A gearmotor pans a camera through a pair of equal gears, and one design should serve for both. The shafts are parallel and 46 mm apart, each 4 mm in diameter. They stand 8.5 mm beyond the gear's seat, and the outer 5 mm has a flat 1.5 mm from the centre.

Space is the difficulty. The gears sit inside a round housing whose axis is square to the shafts. The gear's seat lies 43.5 mm from that axis, and nothing may come further from it than 53.5 mm.

The motor gives 0.3 N m, 0.5 N m at most, at 30° a second over ±45°. The picture shouldn't jump when the direction changes. There is no lubrication after assembly, and the air is dry. Twenty a year, and they must come off the shafts again.

Equal gears 46 mm apart have a pitch diameter of 46 mm: 46 teeth of module 1. They are hobbed from turned brass, which runs against itself at this slow speed with little wear.

The housing limits the face width. With an outer radius of 24 mm and teeth 3 mm wide, the far corner lies √(24² + 46.5²) = 52.3 mm from the housing's axis. Teeth 5 mm wide would reach 54.1 mm and foul. Three millimetres is enough: 0.5 N m is 22 N at the pitch circle, about 18 MPa at the tooth's root.

The hub is on the outer side, where the housing leaves height only near the middle. It is 12 mm across and ends 8.5 mm from the seat, level with the shaft. An M3 set screw 5.8 mm up lands on the flat. Each gear's teeth are thinned by 0.1 mm, so the pair has 0.2 mm of backlash: it runs freely, and the picture lags by half a degree when the direction changes.

The part in CadQuery (millimetres):

```python
"""Pan gear."""

import math
import cadquery as cq

SIDES = (-1, 1)  # the two flanks of a tooth
PIVOT_R = 2
GEAR_MODULE = 1
GEAR_TEETH = 46
GEAR_BACKLASH = 0.1
GEAR_T = 3
GEAR_HUB_R = 6
GEAR_L = 8.5
GEAR_SCREW_AT = 5.8


def polar(r, angle):
    return (r * math.cos(math.radians(angle)), r * math.sin(math.radians(angle)))


pitch_r = GEAR_MODULE * GEAR_TEETH / 2
base_r = pitch_r * math.cos(math.radians(20))


def flank(r, side, middle):
    involute = [math.tan(math.acos(base_r / q)) - math.acos(base_r / q) for q in (pitch_r, r)]
    return polar(r, middle + side * math.degrees((math.pi * GEAR_MODULE / 2 - GEAR_BACKLASH) / (2 * pitch_r) + involute[0] - involute[1]))


radii, step = (pitch_r - 1.25 * GEAR_MODULE, pitch_r, pitch_r + GEAR_MODULE), 360 / GEAR_TEETH
outline = cq.Workplane("XY").moveTo(*flank(radii[0], -1, 0))
for k in range(GEAR_TEETH):
    rise, fall = ([flank(r, side, k * step) for r in radii] for side in SIDES)
    if k > 0:
        outline = outline.lineTo(*rise[0])
    outline = outline.threePointArc(rise[1], rise[2]).lineTo(*fall[2]).threePointArc(fall[1], fall[0])

hub = cq.Workplane("XY", origin=(0, 0, GEAR_T)).circle(GEAR_HUB_R).extrude(GEAR_L - GEAR_T)
pivot = cq.Workplane("XY").circle(PIVOT_R).extrude(GEAR_L)
screw = cq.Workplane("YZ", origin=(0, 0, GEAR_SCREW_AT)).circle(3 / 2).extrude(GEAR_HUB_R)

result = outline.close().extrude(GEAR_T).union(hub).cut(pivot).cut(screw)
```
